A reducer's gears must stay shut in when its motor comes off. This cover closes them and carries the input bearing. Heights are from the bearing's gear-side face, positive toward the gears.

- Housing: a 33 mm seat from −1.2 to its shoulder at +0.8 mm. The ring gear beside it must not be spread.
- Bearing: 21 mm outside, from −4 to 0. The outer ring's face begins at 19.2 mm diameter. It is pushed toward the gears with about 20 N.
- A 16.4 mm shaft shoulder turns from 0 to +1.3 mm; beyond that, wider parts turn.
- Motor side: a fixed 24 mm bore begins at −1.3 mm, and a fixed rim, 19.6 to 23.9 mm in diameter, stops the bearing at −4.2 mm.
- Grease must stay on the gear side, at 5 to 40 °C.
- 1,500 a year.

A tight fit would spread the ring gear next door, so the cover is bonded. Its rim is 32.98 mm in the 33 mm seat, and the bearing's seat is 21.02 mm; the 0.02 mm at each holds retaining compound, which also seals in the grease. Both diameters are turned in one chucking from 6061, then anodised.

Thrust points toward the gears, so the lip is on that side: 0.8 mm thick with a 19.6 mm bore. It backs the outer ring all round and clears the 16.4 mm shoulder by 1.6 mm. It ends level with the housing's shoulder, 0.5 mm short of the turning parts.

The sleeve round the bearing has a 1.24 mm wall and is 23.5 mm outside, 0.25 mm clear of the fixed bore. It ends at −3.8 mm. The bearing stands 0.2 mm out of it, so the fixed rim can catch the ring if warmth loosens the bond.

The part in FreeCAD (millimetres):

```python
"""Gear cover. Shuts the gears in and carries the input bearing, so that they stay in mesh while a motor is fitted."""

import FreeCAD as App
import Part
from FreeCAD import Vector

LEAD = 0.3  # lead-in of seats and pilots
PLAY = 0.02  # of a pilot in its bore, and of a bonded seat
COVER_SEAT_D, COVER_H = 33, 2
INPUT_D = 21  # 6702
INPUT_SEAT_D = INPUT_D + PLAY
COVER_D = COVER_SEAT_D - PLAY
COVER_BOSS_D, COVER_BOSS_L, COVER_BORE, COVER_LIP_H = 23.5, 3.8, 19.6, 0.8
COVER_BACK = COVER_LIP_H - COVER_H


def half_section(*corners):
    """The face of a turned piece, from (diameter, z) corners."""
    points = [Vector(d / 2, 0, z) for d, z in corners]
    return Part.Face(Part.makePolygon(points + points[:1]))


def rims(part, *corners):
    """The round edges about the axis at these (diameter, z) corners."""
    return [e for e in part.Edges if isinstance(e.Curve, Part.Circle) for d, z in corners
            if abs(e.Curve.Radius - d / 2) < 1e-4 and (e.Curve.Center - Vector(0, 0, z)).Length < 1e-4]


# The lip lies on the gears' side, and takes the bearing's thrust toward them
cover = half_section((INPUT_SEAT_D, -COVER_BOSS_L), (COVER_BOSS_D, -COVER_BOSS_L), (COVER_BOSS_D, COVER_BACK), (COVER_D, COVER_BACK),
                     (COVER_D, COVER_LIP_H), (COVER_BORE, COVER_LIP_H), (COVER_BORE, 0), (INPUT_SEAT_D, 0)
                     ).revolve(Vector(0, 0, 0), Vector(0, 0, 1), 360)
cover = cover.makeChamfer(LEAD, rims(cover, (COVER_D, COVER_LIP_H), (INPUT_SEAT_D, -COVER_BOSS_L), (COVER_BOSS_D, -COVER_BOSS_L)))

result = cover
Part.show(result)
```
